Cover the motor's tail and its driver on the side plate of a track module. Sizes in mm from the motor's axis, x along the plate, y up, heights off the plate.

- Motor: 56 across to a height of 8, 40 across to 17, 26 across to 22.
- Driver: x −68 to −30, y −23 to 1, 17 high; its plugs reach y 11.
- Cable entry: at (−64, 18), through a screw whose hexagon head is 10 across flats and 2.5 high; loose cores run between it, the driver and the motor, up to 21 high.
- M3 threads in the 3 mm plate: (−64, ±30), (0, ±35), (35, 0).
- A rail's lower edge runs at y 63.
- Plate's edge: along y −58 to (25, −58), then by (48, −15) and (48, 12) to (26, 83).
- Four M4 screw heads on the plate, 7.6 across and 2.2 high: (±24.7, ±24.7).

The cover closes on a soft foam strip 3 thick and 4 wide, with an eye 11.6 across round each screw, its hole 5.8. The foam must be squeezed to 2, no more. Rain, mud and stones hit it. Warm air inside must breathe through a 10 mm stick-on membrane. 80 a year.

With bosses inside and 80 a year, a mould doesn't pay, so it is printed in PA12 powder.

It is 116 x 82 mm and 24 deep. On the squeezed foam its roof's inside stands 23.5 mm off the plate, 1.5 above the motor's tail. Walls are 2.5 mm, thickened to 4 at the rim to match the foam.

Five 11 mm bosses take the screws. Each ends in a 2 mm spigot that passes through the foam and lands on the plate, so no one can crush the seal. The bosses clear the motor and driver by 1.5 mm. Screw heads sink 4 mm, out of the way of stones.

The end round the motor has corners of 38 mm radius. A 3 mm hole in the straight end wall breathes through the membrane inside.

The model, in build123d:

```python
"""Drive cover. The motor's axis is at x = 110; z = 0 is the rim, which stands 2 above the plate."""

from build123d import *

CLEAR = {3: 3.4, 4: 4.5, 5: 5.5}
WHEEL_Y = 110
COVER_ENDS, COVER_HIGH, COVER_DEEP, COVER_WALL = (36, 152), 82, 24, 2.5
FOAM, FOAM_SET, FOAM_WIDE, VENT_D = 3, 2, 4, 3  # the cover squeezes its foam until its spigots land, and breathes through a membrane
COVER_SCREWS, COVER_SEAT = [(46, 30), (46, -30), (WHEEL_Y, 35), (WHEEL_Y, -35), (145, 0)], 20


def drilled(d, points, start, end):
    """Plain holes along z, to be subtracted."""
    return [Solid.make_cylinder(d / 2, abs(end - start), Plane((*p, min(start, end)))) for p in points]


def rod(d, a, b):
    a, b = Vector(a), Vector(b)
    return Solid.make_cylinder(d / 2, (b - a).length, Plane(a, z_dir=b - a))


def cover_bosses(screws, d, high):
    """A cover's screw bosses, and their spigots, which pass the foam."""
    return drilled(d + 8, screws, 0, high - 1) + drilled(d + 2.6, screws, -FOAM_SET, 0)


def cover_outline(inset=0):
    start, end = COVER_ENDS
    with BuildSketch() as outline:
        with Locations(((start + end) / 2, 0)):
            Rectangle(end - start - 2 * inset, COVER_HIGH - 2 * inset)
        fillet(outline.vertices().group_by(Axis.X)[-1], 38 - inset)
        fillet(outline.vertices().group_by(Axis.X)[0], 18 - inset)
    return outline.sketch


with BuildPart() as part:
    extrude(cover_outline(), COVER_DEEP)
    fillet(part.edges().group_by(Axis.Z)[-1], 2.5)
    extrude(Pos(0, 0, FOAM) * cover_outline(COVER_WALL), COVER_DEEP - COVER_WALL - FOAM, mode=Mode.SUBTRACT)
    extrude(cover_outline(FOAM_WIDE), FOAM, mode=Mode.SUBTRACT)  # its rim is as wide as the foam
    add(cover_bosses(COVER_SCREWS, 3, COVER_DEEP))
    add(drilled(CLEAR[3], COVER_SCREWS, -FOAM_SET, COVER_DEEP) + drilled(6.5, COVER_SCREWS, COVER_SEAT, COVER_DEEP), mode=Mode.SUBTRACT)
    add(rod(VENT_D, (COVER_ENDS[0], 0, COVER_DEEP / 2), (COVER_ENDS[0] + COVER_WALL, 0, COVER_DEEP / 2)), mode=Mode.SUBTRACT)

result = part.part
```
